This is the left foot of a walking-assist leg frame: the wearer stands in it, and the frame's ankle stands on it beside the foot. The datum is the floor point under the ankle's centre, with outboard and rearward positive. The foot needs a floor from 30 to 125 mm inboard, and from 180 mm ahead to 60 mm behind, with an edge that keeps it from sliding off. The ankle's base is an oval 38 mm wide, from 44 mm ahead to 24 mm behind, and sits 47 mm above the floor. Its two M5 screws stand at (-0.8, -17.5) and (0.7, 16.5), which toes the foot out 2.5 degrees. Stay within 143 mm inboard, to clear the other foot. Loads are 800 N on the sole, 130 N down at the ankle and a 100 N side knock at the sole. Indoor floors, sweat. Five a year.

The wearer's 800 N passes through the sole to the floor, so the sole can be thin. The ankle's loads have to climb beside the foot. I mill the tray in one piece from 6061-T6: at five a year that needs no pattern, and a bolted bracket would add a joint.

The outer wall is 47 mm high and 9 mm thick, and a 15 mm ledge reaches out from its top under the ankle. Below the ledge the side knock gives 100 N x 34 mm, rubber sole included, and the frame's weight 130 N x 20.5 mm, about 6 N m in all. Over 90 mm of wall that is only 5 MPa. The ledge is threaded right through for the M5 screws.

Elsewhere a rim 17 mm high and 6 mm thick keeps the foot in, and the wall slopes down to it toward the toes. Triangular pockets 4 mm deep lighten the 6 mm floor, leaving a 2 mm skin between 3 mm ribs.

Bare aluminium would slip on smooth or wet indoor floors, so a 2 mm ribbed rubber sheet is glued under the whole flat of the sole, 115 x 259 mm, with contact adhesive on roughened, degreased metal. It is renewed when its ribs are worn. Heights here count from the aluminium's underside, so the ankle's base comes to 49 mm above the ground; the wearer rises by the same 2 mm, and the frame's joints stay in line with the leg. The right foot must have the same 2 mm sheet before the frame is walked in, so that it grips too and both feet stay level; I ask its designer for it.

CAD program (CadQuery, mm):

```python
"""Left foot tray. A 2 mm ribbed rubber sheet is glued under its flat underside, at z = 0."""

from math import cos, radians, sin, sqrt
import cadquery as cq

TOE_OUT = 2.5
EDGE_R = 3
CUTTER_R = 3.2
BASE_SCREWS = [(0, -17.5), (0, 16.5)]
TRAY_IN, TRAY_OUT, TOE, HEEL, TRAY_R, HEEL_R = -137, -16, -191, 74, 37, 19
RIM_H, RIM_T, WALL_H, WALL_T, TRAY_EDGE, FLOOR_R = 17, 6, 47, 9, 2.5, 4
RAMP, HEEL_STEP = (-163, -86), (-52, -42)
LEDGE_OUT, LEDGE_Y, LEDGE_T, LEDGE_R, LEDGE_BLEND = 25, (-53, 38), 15, 30, 6.5
SOLE_T, RIB_H, RIB_T, CELL, CELL_NODE = 2, 6, 3, 44, (-83, -137)


def rounded_outline(corners):
    """A closed outline through (u, v) or (u, v, radius) corners."""
    points = [c[:2] for c in corners]
    outline = cq.Sketch().polygon(points + points[:1])
    for u, v, radius in (c for c in corners if len(c) > 2):
        outline.vertices(cq.selectors.NearestToPointSelector((u, v, 0))).fillet(radius).reset()
    return outline


def sole_outline(z, rim=0, wall=0):
    x0, x1, y0, y1 = TRAY_IN + rim, TRAY_OUT - wall, TOE + rim, HEEL - rim
    corners = [(x0, y0, TRAY_R - rim), (x1, y0, TRAY_R - rim), (x1, y1, HEEL_R - rim), (x0, y1, TRAY_R - rim)]
    return cq.Workplane("XY", origin=(0, 0, z)).placeSketch(rounded_outline(corners))


def sole_pockets():
    """Three rosettes of six triangles, between crossing ribs."""
    row = CELL * sqrt(3) / 2
    cell = (
        cq.Workplane("XY")
        .polygon(3, 4 * (row / 3 - RIB_T / 2 - CUTTER_R))
        .offset2D(CUTTER_R)
        .extrude(RIB_H - SOLE_T)
    )
    pockets = cq.Workplane("XY")
    for n in range(-1, 5):
        for k in (-1, 0, 1):
            forward = (n + k) % 2 == 0
            x = CELL_NODE[0] + k * CELL / 2
            y = CELL_NODE[1] + row * (n + (2 if forward else 1) / 3)
            pockets.add(cell.rotate((0, 0, 0), (0, 0, 1), -90 if forward else 90).translate((x, y, SOLE_T)))
    return pockets


TOE_ANGLE = radians(-TOE_OUT)
TRAY_HOLES = [
    (x * cos(TOE_ANGLE) - y * sin(TOE_ANGLE), x * sin(TOE_ANGLE) + y * cos(TOE_ANGLE))
    for x, y in BASE_SCREWS
]


def make_left_foot_tray():
    corners = [(TRAY_OUT - WALL_T, LEDGE_Y[0]), (LEDGE_OUT, LEDGE_Y[0], LEDGE_R), (LEDGE_OUT, LEDGE_Y[1], LEDGE_R), (TRAY_OUT - WALL_T, LEDGE_Y[1])]
    ledge = (
        cq.Workplane("XY", origin=(0, 0, WALL_H - LEDGE_T))
        .placeSketch(rounded_outline(corners))
        .extrude(LEDGE_T)
        .faces("<Z")
        .edges("not <X")
        .fillet(5)
    )
    ledge_joint = cq.selectors.BoxSelector(
        (TRAY_OUT - 0.01, LEDGE_Y[0] - 1, RIM_H), (TRAY_OUT + 0.01, LEDGE_Y[1] + 1, WALL_H - 1)
    )
    tray = sole_outline(0).extrude(WALL_H).union(ledge).edges(ledge_joint).fillet(LEDGE_BLEND)

    tray = tray.cut(sole_outline(RIB_H, RIM_T, WALL_T).extrude(WALL_H))
    tray = tray.edges().filter(lambda e: abs(e.Center().z - RIB_H) < 0.01).fillet(FLOOR_R)

    ramp = [(TOE - 5, RIM_H), (RAMP[0], RIM_H, 30), (RAMP[1], WALL_H, 80), (0, WALL_H), (0, WALL_H + 5), (TOE - 5, WALL_H + 5)]
    tray = tray.cut(cq.Workplane("YZ").placeSketch(rounded_outline(ramp)).extrude(TRAY_IN - 5))
    step = [(TRAY_IN - 5, RIM_H), (HEEL_STEP[0], RIM_H, 9), (HEEL_STEP[1], WALL_H, 12), (TRAY_OUT, WALL_H), (TRAY_OUT, WALL_H + 5), (TRAY_IN - 5, WALL_H + 5)]
    tray = tray.cut(cq.Workplane("XZ").placeSketch(rounded_outline(step)).extrude(5 - TOE, both=True))

    crest = [f for f in tray.faces().vals() if f.normalAt().z > 0.1 and f.BoundingBox().zmin > RIM_H - 0.1]
    crest_edges = [e for f in crest for e in f.Edges()]
    rim_edges = [e for e in crest_edges if sum(e.isSame(other) for other in crest_edges) == 1]
    tray = tray.newObject(rim_edges).fillet(TRAY_EDGE)
    tray = tray.faces("<Z").edges().fillet(EDGE_R)

    tray = tray.cut(sole_pockets())
    return (
        tray.copyWorkplane(cq.Workplane("XY", origin=(0, 0, WALL_H)))
        .pushPoints(TRAY_HOLES)
        .hole(5)
    )


result = make_left_foot_tray()
```
